At the end of a robot's wrist, a small servo motor drives the tool flange's reducer directly, and one piece must centre both on the wrist housing. Measured forward from the housing's front face, which has a 58 mm bore 15 deep and six M4 threads on a 71 mm circle, the motor's face lies at -9 mm, with a 30 mm pilot 2.5 high that holds the shaft's oil seal, and two M4 screws on a 46 mm circle, and the reducer's back lies at +3 mm, with a 48 mm pilot 2 long and a 79 mm flange drilled to match the housing. The reducer is greased and the motor's side must stay dry, a 4 mm key in the rim marks the tool's zero, torque peaks at 18 N·m, and 300 are needed yearly.

Three pilots have to share one axis, so this is a lathe part. It is turned from 80 mm bar in 7075-T6, then drilled from both sides.

A 57.98 mm spigot, 9 mm long, enters the housing. Its end carries the motor on a 30 mm bore. In front, a 79 mm flange, 3 mm thick, is trapped between housing and reducer. The six M4 screws of the reducer pass through it, so it needs none of its own. At 18 N·m each screw passes only 18 / 0.0355 / 6 = 85 N.

The reducer's pilot enters a 48 mm recess, 2.2 mm deep, so the flange faces meet first.

The motor's threads are blind. The drill's point stops 1.2 mm short of the recess, which keeps grease from creeping along the screws. The 30 mm bore is open to the grease, so the motor's oil seal closes the shaft, and liquid gasket on the motor's face and on both faces of the flange closes the joints. A 4 mm slot through the rim takes the zero key.

The model, in build123d:

```python
"""J6 adapter. z points forward along the tool's axis, and the housing's front face lies at z = 50."""

import math
from collections import namedtuple
from build123d import *

FLANGE_X = 90
WRIST_FACE = 50


def peg(plane, d, length, draft=0):
    """A cylinder or, with draft, a cone that stands on the plane; a negative length hangs under it."""
    plane = plane if length > 0 else Plane(plane.origin, plane.x_dir, -plane.z_dir)
    if not draft:
        return Solid.make_cylinder(d / 2, abs(length), plane)
    return Solid.make_cone(d / 2, d / 2 - abs(length) * math.tan(math.radians(draft)), abs(length), plane)


def circle_of(d, count, start=0, x=0, y=0):
    return at_angles(d, [start + k * 360 / count for k in range(count)], x, y)


def at_angles(d, angles, x=0, y=0):
    return [(x + d / 2 * math.cos(math.radians(a)), y + d / 2 * math.sin(math.radians(a))) for a in angles]


UP = (0, 0, 1)
DOWN = (0, 0, -1)
FAR = (0, 1, 0)
FRONT = (1, 0, 0)
PITCH = {3: 0.5, 4: 0.7, 5: 0.8, 6: 1, 8: 1.25, 12: 1, 20: 1.5}
CLEARANCE = {3: 3.4, 4: 4.5, 5: 5.5, 6: 6.6, 8: 9}
LEAD_IN = 0.4
ZERO_D = 4  # the pin and the key that find the zero of each axis
Cut = namedtuple("Cut", "kind label way spots d depth above more", defaults=(0, 0, 0, None))


def on_z(z, points=((0, 0),)):
    return [(x, y, z) for x, y in points]


def facing(way, spot=(0, 0, 0)):
    first, way = Vector(FAR if way[0] else FRONT), Vector(way)
    return Plane(spot, first - way * first.dot(way), way)


def tap_drill(m):
    return math.ceil(10 * (m - PITCH[m]) - 0.01) / 10


def slot(label, way, ends, d, depth, above=0):
    return Cut("slot", label, way, ends, d, depth, above)


def drilled(label, way, spots, d, depth, above=0):
    return Cut("drill", label, way, spots, d, depth, above)


def tapped(label, way, spots, m, depth):
    return Cut("tap", label, way, spots, m, depth)


def zero_notch(way, spot, outward, depth):
    """A notch in the rim for the gauge key that finds the zero of the axis."""
    return slot("zero notch", way, [tuple(Vector(spot) + Vector(outward) * by) for by in (-1, 3)], ZERO_D, depth)


def drill_depth(cut):
    """How deep the drill's full diameter goes."""
    return cut.depth + {"tap": 2 * PITCH.get(cut.d, 0), "ream": 1}.get(cut.kind, 0)


def cutters(cut):
    """The solids that a feature removes."""
    plane, r = facing(cut.way), cut.d / 2
    local = [plane.to_local_coords(Vector(s)) for s in cut.spots]
    if cut.kind == "face":
        return [peg(facing(cut.way, cut.spots[0]), 1400, 60)]
    if cut.kind in ("flat", "slot", "fitted_slot"):
        a, b = local
        with BuildPart() as pocket:
            with BuildSketch(plane.offset(min(a.Z, b.Z) - cut.depth)), Locations(((a.X + b.X) / 2, (a.Y + b.Y) / 2)):
                if cut.kind == "flat":
                    RectangleRounded(abs(b.X - a.X), abs(b.Y - a.Y), r)
                else:
                    SlotCenterToCenter((b - a).length, cut.d, rotation=math.degrees(math.atan2(b.Y - a.Y, b.X - a.X)))
            extrude(amount=abs(b.Z - a.Z) + cut.depth + cut.above)
            for start, end, d in cut.more or ():
                add(peg(facing(cut.way, start), d, 200) if start == end else cutters(slot("", cut.way, [start, end], d, 1, 200)), mode=Mode.SUBTRACT)
        return pocket.part.solids()
    if cut.kind == "teeth":
        groove = Solid.extrude(groove_section(cut.more).translate(cut.spots[0]), Vector(cut.way) * -cut.depth)
        return [groove.rotate(Axis.Z, k * 360 / cut.more.teeth) for k in range(cut.more.teeth)]
    if cut.kind == "countersink":
        return [spun([(0, 0.2), (r + 0.2, 0.2), (0, -cut.depth)]).moved(Location(facing(cut.way, s))) for s in cut.spots]
    top = cut.above + 0.2
    rim = [(r + cut.more + top, top), (r, -cut.more)] if cut.kind == "seat" and cut.more else [(r, top)]
    core = {"tap": tap_drill(cut.d) / 2 if cut.d in PITCH else 0, "ream": r - 0.1}.get(cut.kind)
    floor = [(core, -cut.depth), (core, -drill_depth(cut))] if core else []
    point = 0.6 * (core or r) * (cut.kind in ("tap", "ream", "drill"))
    tool = spun([(0, top), *rim, (r, -cut.depth), *floor, (0, -drill_depth(cut) - point)])
    return [tool.moved(Location(facing(cut.way, s))) for s in cut.spots]


def machine(cuts):
    """Takes the features out of the part that is being built: faces and pockets first, then the holes."""
    holes = ("sink", "drill", "tap", "ream")
    for cut in cuts:
        if cut.kind not in holes:
            add(cutters(cut), mode=Mode.SUBTRACT, clean=False)
    for kind in holes:
        if tools := [tool for cut in cuts if cut.kind == kind for tool in cutters(cut)]:
            add(tools, mode=Mode.SUBTRACT, clean=False)


def spun(profile):
    """An (r, z) outline revolved about z."""
    return Solid.revolve(Face(Wire.make_polygon([(r, 0, z) for r, z in profile])), 360, Axis.Z)


def broken(steps, size=LEAD_IN):
    """An anticlockwise (diameter, z) outline as (r, z), with every outside corner chamfered."""
    points, out = [Vector(d / 2, z) for d, z in steps], []
    for a, p, b in zip(points[-1:] + points, points, points[1:] + points[:1]):
        if p.X and (p - a).normalized().cross((b - p).normalized()).Z > 0.5 and min((a - p).length, (b - p).length) > 2.2 * size:
            out += [p + (a - p).normalized() * size, p + (b - p).normalized() * size]
        else:
            out.append(p)
    return [(round(p.X, 4), round(p.Y, 4)) for p in out]


Motor = namedtuple("Motor", "side corner pilot pilot_h pcd holes screw flange shaft shaft_l key stator brake length plug seal", defaults=((),))
M100 = Motor(40, 54, 30, 2.5, 46, 2, 4, 5, 8, 25, 3, 48, 75, 95, 1)
M50 = M100._replace(stator=36, brake=63, length=83, seal=(16, 5))
Cup = namedtuple("Cup", "od flange pcd screw body length pilot pilot_h teeth_d out_d")
R6 = Cup(79, 8, 71, 4, 62, 37, 48, 2, 44, 38)
FLARE = 8  # of a groove's flanks
SLIP = 0.02  # play of a pilot, off the shaft


def pitch_d(belt):
    return belt.pitch * belt.teeth / math.pi


def motor_holes(motor, turn=0, x=0, y=0):
    return circle_of(motor.pcd, motor.holes, 45 + turn, x, y)


J6_MOTOR_X, J6_SEAT, J6_PILOT = 41, FLANGE_X - R6.length, 58
NOSE_SCREWS = circle_of(R6.pcd, 6, 30)


def pulley_d(belt):
    return round(pitch_d(belt) - 2 * belt.land, 2)


def groove_section(belt):
    """An HTD groove on +x: a round root, flared flanks and rounded tips."""
    rim, root, tip = pulley_d(belt) / 2, belt.groove / 2, belt.tip
    centre, flank, normal = Vector(rim - belt.groove_depth + root, 0), Vector(1, 0).rotate(Axis.Z, FLARE), Vector(0, 1).rotate(Axis.Z, FLARE)
    start = centre + normal * (root + tip)
    pivot = start + flank * (math.sqrt(start.dot(flank) ** 2 - start.length ** 2 + (rim - tip) ** 2) - start.dot(flank))
    out = pivot.normalized()
    with BuildLine() as outline:
        RadiusArc(centre - (root, 0), centre + normal * root, root)
        Line(centre + normal * root, pivot - normal * tip)
        RadiusArc(pivot - normal * tip, out * rim, -tip)
        Polyline(out * rim, out * (rim + 1), (rim + 1, 0))
        mirror(about=Plane.XZ)
    return Face(outline.wire())


SMALL_MOTOR_TURN = -90
J6_ADAPTER = [(M50.pilot, J6_MOTOR_X), (J6_PILOT - SLIP, J6_MOTOR_X), (J6_PILOT - SLIP, WRIST_FACE), (R6.od, WRIST_FACE), (R6.od, J6_SEAT),
              (R6.pilot, J6_SEAT), (R6.pilot, J6_SEAT - R6.pilot_h - 0.2), (M50.pilot, J6_SEAT - R6.pilot_h - 0.2)]
J6_ADAPTER_CUTS = [drilled("nose screws", UP, on_z(J6_SEAT, NOSE_SCREWS), CLEARANCE[R6.screw], J6_SEAT - WRIST_FACE + 0.3),
                   zero_notch(UP, (R6.od / 2, 0, J6_SEAT), FRONT, J6_SEAT - WRIST_FACE + 0.3),
                   tapped("motor screws", DOWN, on_z(J6_MOTOR_X, motor_holes(M50, SMALL_MOTOR_TURN)), M50.screw, 6.2)]
steps = J6_ADAPTER
cuts = J6_ADAPTER_CUTS
size = LEAD_IN

with BuildPart() as piece:
    with BuildSketch(Plane.XZ):
        Polygon(*broken(steps, size), align=None)
    revolve(axis=Axis.Z)
    machine(cuts)

result = piece.part
```
